Each swivel housing of a water monitor must return to the same place on its yoke arm after service. It is located round two of its three M8 screws.

- Arm flange, aluminium: 8 mm thick, with a 10 mm hole round the screw and a spot face 15.5 mm wide on the screw's side, 1.5 mm deep at the flange's rim and deeper toward the arm.
- Housing, aluminium: a 10 mm seat, 3.4 mm deep, in line with that hole; the M8 thread continues below it.
- Screw: M8 × 25, head 13 mm across, tightened to 15 N m, about 9.4 kN. All of this must clamp the flange to the housing.
- Play across the joint: a few hundredths of a millimetre.
- Outdoors, wet; removable by hand.
- Two per arm, four per monitor, 1,600 a year.

The locating happens round the screw, so the part is a sleeve, 9.96 mm outside for 0.04 mm of play in each hole, with an 8.3 mm bore for the screw. Across the joint the two plays add up: the housing can settle 0.04 mm either way from the middle, 0.08 mm in all.

It reaches 11 mm below its collar: 8 mm through the flange and 3 mm into the seat. That leaves 0.4 mm above the seat's floor, so the sleeve never bottoms and the screw's whole force closes the joint.

A collar 15 mm across and 1.6 mm thick takes the place of a washer. It presses on π/4 × (15² − 10²) = 98 mm² of aluminium, so 9.4 kN makes 96 MPa, which the T6 casting bears. The collar sinks into its spot face, where fingers can't grip it, so pliers for external circlips, spread in the bore, draw the sleeve out. Its shank goes in thinly greased; otherwise the wet aluminium corrodes against the stainless steel and jams it.

I turn it complete from 304 bar. The wall is only 0.8 mm, enough for locating; friction in the clamped joint carries the drive's 100 N m. A chamfer at the tip helps it find the seat. The bore's mouth under the screw's head has one too, 0.5 mm wide: the fillet under an M8 head reaches up to 9.2 mm across, and would ride on the sharp edge of a plain 8.3 mm bore. The chamfer opens the mouth to 9.3 mm, so the head lies flat on the collar.

The part in OpenSCAD (millimetres):

```openscad
// Flange dowel.

$fn = 96;

SLIP = 0.04;  // play of the sleeve in each of its two holes, on the diameter
ARM_FACE = 114;
ARM_SEAT = 122;
WASHER_D = 15;  // ISO 7092 M8, and the dowels' collars
WASHER_T = 1.6;
DOWEL_D = 10;
DOWEL_BORE = 8.3;
DOWEL_MOUTH = 0.5;  // chamfer of the bore under the screw's head, whose fillet reaches up to 9.2 across
DOWEL_IN = 3.4;  // depth of their seats; they end clear of the floor, so the screws clamp the flange
DOWEL_CLEAR = 0.4;

// The collar's underside lies on z = 0.
module dowel() {
    r = (DOWEL_D - SLIP) / 2;
    collar = WASHER_D / 2;
    tip = ARM_FACE - DOWEL_IN + DOWEL_CLEAR - ARM_SEAT;
    bore = DOWEL_BORE / 2;

    rotate_extrude()
        polygon([
            [bore, tip],
            [r - 0.3, tip],
            [r, tip + 0.5],
            [r, 0],
            [collar, 0],
            [collar, WASHER_T - 0.3],
            [collar - 0.3, WASHER_T],
            [bore + DOWEL_MOUTH, WASHER_T],
            [bore, WASHER_T - DOWEL_MOUTH]
        ]);
}

dowel();
```
